The frame of a belt-driven axis spans 1106 mm between two end pieces. Clamped at supports 500 mm apart, it may sag 0.2 mm under 600 N. Heights are from its underside, widths from its middle, lengths from one end: end pieces use four M3 screws at ±18, heights 11.6 and 39.6; a 12 mm guide rail lies at height 8, with M3 screws every 25 mm from 45 to 1095, and a stop's two at 17 and 26; a runner block 27 wide rides on the rail, at heights 11 to 21; a tensioner 37.2 wide slides at height 18.4; an 11 mm carriage neck passes out through the top; a 26 mm cover strip lies at 44.6 on magnetic tapes 2.5 × 1.2 at ±11.5. Clamps need 3.7 mm grooves at ±16.45 underneath, and side grooves at heights 6.1 (3.7 wide) and 24.5 (5 wide); switch brackets hook into 2.8 mm grooves on top at ±17.6. Keep within 50 × 50 mm; 4000 a year.

Everything asked for but the screw holes runs the full length, so I extrude 6063-T6 and saw it. The section is an open U, 45 × 45 mm, with an 18 mm slot that leaves 3.5 mm each side of the neck. I estimate 136,000 mm⁴, which gives 600 × 500³ / (48 × 70,000 × 136,000) = 0.16 mm of sag.

The screw ports are slit open on the inside by 1.3 mm. The section then has no closed hollow, and a plain die without a mandrel makes it. The side walls are about 3.4 mm; behind the upper side groove 1.35 mm remains.

A ball rail needs a straighter seat than a die gives. The seat is extruded 0.5 mm too high and milled down through the slot, together with a 1.2 mm datum edge along one side of the rail. The rail's holes are tapped 5.4 mm deep into this thick middle rib, and the ends are tapped 12 mm deep. Anodising protects the grooves.

The part in CadQuery (millimetres):

```python
"""Profile."""

import math
import cadquery as cq

STROKE = 1000
LENGTH = STROKE + 165
CAP_T, HOUSING_L = 7, 52
PROFILE_L = LENGTH - CAP_T - HOUSING_L
WIDTH, HEIGHT = 45, 45
END_SCREW_X, END_SCREW_ZS = 18, (11.6, 39.6)
END_SCREWS = [(s * END_SCREW_X, z) for z in END_SCREW_ZS for s in (-1, 1)]
SLIDE_FIRST = 75  # middle of the carriage at the start of its stroke, from the outer face of the end piece
TAP_DRILL = {2: 1.6, 2.5: 2.05, 3: 2.5, 4: 3.3, 5: 4.2}
CORNER_R, EDGE_R = 1.2, 0.4
BAND_Z0, BAND_Z1, BAND_DEPTH = 12.5, 33, 0.25
SIDE_GROOVES = ((6.1, 3.7), (24.5, 5))  # height, mouth
BASE_GROOVE_X, BASE_GROOVE_W = 16.45, 3.7
FLUTE_X, FLUTE_W, FLUTE_DEPTH = 6, 2.9, 0.4
SENSOR_GROOVE_X, SENSOR_GROOVE_W = 17.6, 2.8
GROOVE_DEPTH, GROOVE_TAPER = 2, 0.5
STRIP_BED_W, STRIP_Z = 26.6, 44.6
SLOT_W, LIP_Z = 18, 42.2
TAPE_X, TAPE_W, TAPE_T = 11.5, 2.5, 1.2
WALL_X, FLOOR_Z, PORT_WALL_X = 18.9, 3.2, 15.5
LEDGE_X, LEDGE_Z, LEDGE_T = 14, 18.4, 1.6  # ribs that carry the tensioner, clear of the runner block
SEAT_W, SEAT_Z, SEAT_EDGE, SEAT_STOCK = 15, 8, 1.2, 0.5  # rail seat with one datum edge, both milled
PORT_SLIT, PORT_THREAD = 1.3, 12
RAIL_W = 12
RAIL_Y = 42
RAIL_L = 1070
RAIL_PITCH = 25
RAIL_END = 10
RAIL_HOLES = [RAIL_END + k * RAIL_PITCH for k in range((RAIL_L - 2 * RAIL_END) // RAIL_PITCH + 1)]
RAIL_THREAD, RAIL_DRILL = 5.4, 6.2
BODY_L = 60
BUFFER_H = 3
IDLER_BUFFER_Y = SLIDE_FIRST - BODY_L / 2 - BUFFER_H
STOP_HOLES = (-18, -9)  # from its face


def tan(degrees):
    return math.tan(math.radians(degrees))


def box_points(u0, u1, v0, v1):
    return [(u0, v0), (u1, v0), (u1, v1), (u0, v1)]


def closed(*points):
    return [*points, points[0]]


def bar(points):
    """A bar of the given section over the whole length of the profile."""
    return cq.Workplane("XZ").polyline(points).close().extrude(-PROFILE_L)


def drilled(d, depth, thread=0, thread_depth=0):
    """A drilled hole with its point, from z = 0 downward, and the thread tapped into it."""
    mouth = [(thread / 2, 0), (thread / 2, -thread_depth), (d / 2, -thread_depth)] if thread else [(d / 2, 0)]
    return (
        cq.Workplane("XZ")
        .polyline([(0, 0), *mouth, (d / 2, -depth), (0, -depth - d / 2 / tan(70))])
        .close()
        .revolve(360, (0, 0, 0), (0, 1, 0))
        .val()
    )


def half_section():
    """Half the section as extruded: an open U with four screw ports, clamping grooves and the stock for the rail's seat."""
    side, band, low, high = WIDTH / 2, WIDTH / 2 - BAND_DEPTH, *END_SCREW_ZS
    half = cq.Sketch().polygon(closed(
        (0, 0), (side, 0), (side, BAND_Z0), (band, BAND_Z0), (band, BAND_Z1), (side, BAND_Z1), (side, HEIGHT),
        (STRIP_BED_W / 2, HEIGHT), (STRIP_BED_W / 2, STRIP_Z), (SLOT_W / 2, STRIP_Z), (SLOT_W / 2, LIP_Z),
        (PORT_WALL_X, LIP_Z), (PORT_WALL_X, high - 2.5), (WALL_X, high - 4),
        (WALL_X, LEDGE_Z), (LEDGE_X, LEDGE_Z), (LEDGE_X, LEDGE_Z - LEDGE_T), (WALL_X, LEDGE_Z - LEDGE_T),
        (WALL_X, low + 3), (PORT_WALL_X, low + 2.5), (PORT_WALL_X, low - 2.5), (WALL_X - 1, low - 4),
        (WALL_X - 1, FLOOR_Z + 1), (LEDGE_X, FLOOR_Z + 1), (LEDGE_X - 1, FLOOR_Z),
        (SEAT_W / 2, FLOOR_Z), (SEAT_W / 2, SEAT_Z + SEAT_STOCK), (0, SEAT_Z + SEAT_STOCK)))
    half = half.vertices(">X and (<Y or >Y)").fillet(CORNER_R).reset()
    for z, mouth in SIDE_GROOVES:
        x = band if BAND_Z0 < z < BAND_Z1 else side
        half = half.polygon(closed(
            (x, z - mouth / 2), (x, z + mouth / 2), (x - GROOVE_DEPTH, z + mouth / 2 - GROOVE_TAPER),
            (x - GROOVE_DEPTH, z - mouth / 2 + GROOVE_TAPER)), mode="s")
    for x, mouth, z, depth, taper in ((BASE_GROOVE_X, BASE_GROOVE_W, 0, GROOVE_DEPTH, GROOVE_TAPER),
                                      (FLUTE_X, FLUTE_W, 0, FLUTE_DEPTH, FLUTE_DEPTH),
                                      (SENSOR_GROOVE_X, SENSOR_GROOVE_W, HEIGHT, -GROOVE_DEPTH, 0)):
        half = half.polygon(closed(
            (x - mouth / 2, z), (x + mouth / 2, z), (x + mouth / 2 - taper, z + depth),
            (x - mouth / 2 + taper, z + depth)), mode="s")
    # Every corner between two edges long enough takes the die's radius.
    long_edges = [e for e in half.edges().vals() if e.Length() > 1.1 and e.geomType() == "LINE"]
    ends = [v.toTuple() for e in long_edges for v in e.Vertices()]
    return (
        half.reset()
        .vertices()
        .filter(lambda v: ends.count(v.toTuple()) == 2 and v.X > 0 and v.Y != SEAT_Z + SEAT_STOCK)
        .fillet(EDGE_R)
        .reset()
        .polygon(closed(*box_points(TAPE_X - TAPE_W / 2 - 0.05, TAPE_X + TAPE_W / 2 + 0.05, STRIP_Z - TAPE_T, STRIP_Z)),
                 mode="s")
        .push([(END_SCREW_X, z) for z in END_SCREW_ZS])
        .circle(TAP_DRILL[3] / 2, mode="s")
        .reset()
        .push([(END_SCREW_X - 3 / 2, z) for z in END_SCREW_ZS])
        .rect(3, PORT_SLIT, mode="s")
        .reset()
    )


def seat_holes():
    """Where rail and end stop are screwed down, from the profile's end at y = 0."""
    return [IDLER_BUFFER_Y - CAP_T + y for y in STOP_HOLES] + [RAIL_Y - CAP_T + y for y in RAIL_HOLES]


rail_hole = drilled(TAP_DRILL[3], RAIL_DRILL, 3, RAIL_THREAD)
profile = (
    cq.Workplane("XZ")
    .placeSketch(half_section())
    .extrude(-PROFILE_L)
    .mirror("YZ", union=True)
    .union(bar(box_points(RAIL_W / 2 - SEAT_STOCK, SEAT_W / 2, SEAT_Z, SEAT_Z + SEAT_EDGE)))
)
# The seat's floor and its datum edge are milled through the slot
profile = profile.cut(bar(box_points(-SEAT_W / 2 - 1, RAIL_W / 2, SEAT_Z, SEAT_Z + 2 * SEAT_EDGE)))
profile = profile.cut(
    cq.Workplane("XY", origin=(0, 0, SEAT_Z))
    .pushPoints([(0, y) for y in seat_holes()])
    .eachpoint(lambda loc: rail_hole.moved(loc), True)
)
for y, way in ((0, 1), (PROFILE_L, -1)):
    profile = profile.cut(
        cq.Workplane("XZ", origin=(0, y, 0)).pushPoints(END_SCREWS).circle(3 / 2).extrude(-way * PORT_THREAD)
    )

result = profile
```
